The piston rod of an air cylinder, bore 160, leaves through an aluminium end cap. It needs a guide there.

- Rod: 31.92 mm, ground and hard chromed, at up to 90 mm/s.
- The cap has a 44 mm bore, open toward the cylinder's inside.
- Behind the guide lies a rod seal, 42 across in a seat 7.5 long. The guide must shut it in.
- From the cap's inner face to a cross bore for a rod clamp there are 39 mm. Guide, seal and a retaining lip of at least 4 mm share them.
- Side load: about 0.3 kN, from the overhanging weight of the extended rod.
- Dry, oil-free air. The guide must not come loose.
- One per cylinder, 60 a year.

Dry air brings no oil, and the rod is hard chrome, so the guide should be a metal that runs well on it without scoring it. Phosphor bronze does, but only with grease: run dry, it wears fast and can seize. So the bush's bore and the seal's lip get a thin film of pneumatic cylinder grease at assembly, and the surplus is wiped off the rod, which the clamp must grip. A plain ring turned from hollow bar in one chucking keeps bore and outside concentric.

The length is 26. With 7.5 for the seal, that leaves 5.5 mm of lip before the clamp's bore. The pressure is only 300 N / (32 x 26) = 0.4 MPa.

The outside is 44.05 for a press fit in the 44 bore, with a 0.8 chamfer on the end that enters first. That end stops at the edge of the seal's 42 mm seat and closes it, so no separate retaining ring is needed.

The bore is turned to 32, 0.08 mm more than the rod; pressing the bush in takes up part of that play. Chamfers of 0.5 at both ends let the rod in.

CAD program (build123d, mm):

```python
"""Rod bush; z = 0 is the end that enters first, at the seal, and the top lies flush with the cap's inner face."""

from build123d import *

LEAD_IN = 0.5
SHOULDER_R, FILLET = 1.2, "fillet"  # the radius of corners marked FILLET; this part has none
ROD_D = 32
BUSH_D = 44
BUSH_L = 26
SECTIONS = []


def outline(*points):
    """A closed outline; a third number rounds that corner."""
    with BuildSketch() as sketch:
        with BuildLine():
            Polyline(*[p[:2] for p in points], close=True)
        make_face()
        for x, y, radius in (p for p in points if len(p) == 3):
            fillet(sketch.vertices().sort_by_distance((x, y, 0))[0], radius)
    return sketch.sketch


def half_section(*points):
    """The half section of a turned piece as (diameter, z); a third number chamfers that corner, and FILLET rounds it."""
    plain, corners = [Vector(p[0] / 2, p[1]) for p in points], []
    for k, p in enumerate(points):
        here, beside = plain[k], (plain[k - 1], plain[(k + 1) % len(plain)])
        if p[2:] == (FILLET,):
            corners.append((here.X, here.Y, SHOULDER_R))
        else:
            corners += [(v.X, v.Y) for v in ([here + (v - here).normalized() * p[2] for v in beside] if len(p) == 3 else [here])]
    SECTIONS.append([corner[:2] for corner in corners])
    return Plane.XZ * outline(*corners)


with BuildPart() as part:
    revolve(half_section((BUSH_D + 0.05, 0, 0.8), (BUSH_D + 0.05, BUSH_L, LEAD_IN), (ROD_D, BUSH_L, LEAD_IN), (ROD_D, 0, LEAD_IN)), Axis.Z)

result = part.part
```
